- Joins a universal joint to a pair of rods in a robot's telescopic drive shaft.
- Datum: shaft axis, and the face on which the joint's hub stands.
- Joint hub: 32 mm across, bored Ø15 and 14 mm deep. A Ø5 spring pin crosses hub and stub 7 mm from that face. Its direction must lie 45° from the plane of the rods, to keep both joints in phase.
- Rods: Ø16 carbon tubes with plugged ends, parallel to the axis, 23 mm to each side. They must come out for service and go back to the same depth.
- Torque: 12 N·m at the drive, which the tilted joints raise to 17 N·m in the shaft, reversing, without play.
- The shaft swings with the picks, so keep it light.
- 600 a year.

Play is the enemy here, and the rods must still come out, so each end of the block is a slit clamp. Each rod brings up to 8.5 N·m. An M5 screw pulling 8 kN grips with about 2 × 8,000 × 0.15 = 2.4 kN on an 8 mm radius, 19 N·m.

The block is 84 × 22 × 16 mm, with 3 mm of wall beside each Ø16 bore, thin enough to close. The 1.5 mm slits run outward from the bores, past screws 35.5 mm from the axis. The bores are 14.5 mm deep and end in a Ø13 ledge, so the rods return to the same depth.

The stub for the joint is one piece with the block: 14.98 mm across and 14 mm long. Its Ø5 hole is reamed at 45° to the rods, so the pin is tight in stub and hub. At 17 N·m the stub sees about 36 MPa across its pin hole.

I mill it from 7075-T6, whose strength suits the thin clamps and M5 threads.

CAD program (CadQuery, mm):

```python
"""Rod holder. Each end is a slit clamp for one rod; with both loosened, the shaft comes apart for new bushes."""

import math
import cadquery as cq

CLEARANCE = {3: 3.4, 4: 4.5, 5: 5.5, 6: 6.6, 8: 9, 10: 11}
LEAD_IN = 0.5
JOINT_BORE = 15
JOINT_HALF = 34
STUB_L = 14
JOINT_PIN, JOINT_PIN_AT = (5, 30), 27  # a coiled spring pin through both walls and the stub, so far from the joint's middle
ROD_TUBE, ROD_SPACING, ROD_LEDGE = (16, 12), 46, 13  # each seat ends in a ledge of this bore
HOLDER_T, HOLDER_SIZE, HOLDER_SEAT = 16, (84, 22), 14.5
HOLDER_SCREW, HOLDER_SLIT = 35.5, 1.5
HOLDER_PHASE = 45  # of its cross hole: with this, both inner forks lie in one plane


def polar(r, angle):
    return r * math.cos(math.radians(angle)), r * math.sin(math.radians(angle))


STUB_R = JOINT_BORE / 2 - 0.01
STUB_HOLE_AT = JOINT_HALF - JOINT_PIN_AT  # from the stub's shoulder


def stub_hole(shoulder, angle=90):
    """Reamed H7, as the fork's two walls are: the pin is tight in all three, so the turn passes without play."""
    across = cq.Plane(origin=(0, 0, shoulder + STUB_HOLE_AT), xDir=(0, 0, 1), normal=(*polar(1, angle), 0))
    return cq.Workplane(across).circle(JOINT_PIN[0] / 2).extrude(JOINT_BORE / 2, both=True)


CLAMP_BORE = ROD_TUBE[0]
SLIT_FROM = ROD_SPACING / 2 + ROD_LEDGE / 2 - 0.5

slits = (
    cq.Workplane("XY")
    .rarray(2 * SLIT_FROM + HOLDER_T, 1, 2, 1)
    .rect(HOLDER_T, HOLDER_SLIT)
    .extrude(-HOLDER_T)
)

holder = (
    cq.Workplane("XY")
    .rect(*HOLDER_SIZE)
    .extrude(-HOLDER_T)
    .edges("|Z")
    .fillet(2)
    .faces(">Z")
    .workplane(origin=(0, 0, 0))
    .circle(STUB_R)
    .extrude(STUB_L)
    .faces(">Z")
    .edges()
    .chamfer(LEAD_IN)
    .faces("<Z")
    .workplane(origin=(0, 0, 0))
    .rarray(ROD_SPACING, 1, 2, 1)
    .cskHole(CLAMP_BORE, CLAMP_BORE + 2 * LEAD_IN, 90, depth=HOLDER_SEAT)
    .faces("<Z")
    .workplane(origin=(0, 0, 0))
    .rarray(ROD_SPACING, 1, 2, 1)
    .hole(ROD_LEDGE, HOLDER_T)
    .cut(slits)
    .faces(">Y")
    .workplane(origin=(0, 0, -HOLDER_T / 2))
    .rarray(2 * HOLDER_SCREW, 1, 2, 1)
    .cboreHole(5, CLEARANCE[5], HOLDER_SIZE[1] / 2, depth=HOLDER_SIZE[1])
    .cut(stub_hole(0, HOLDER_PHASE))
)

result = holder
```
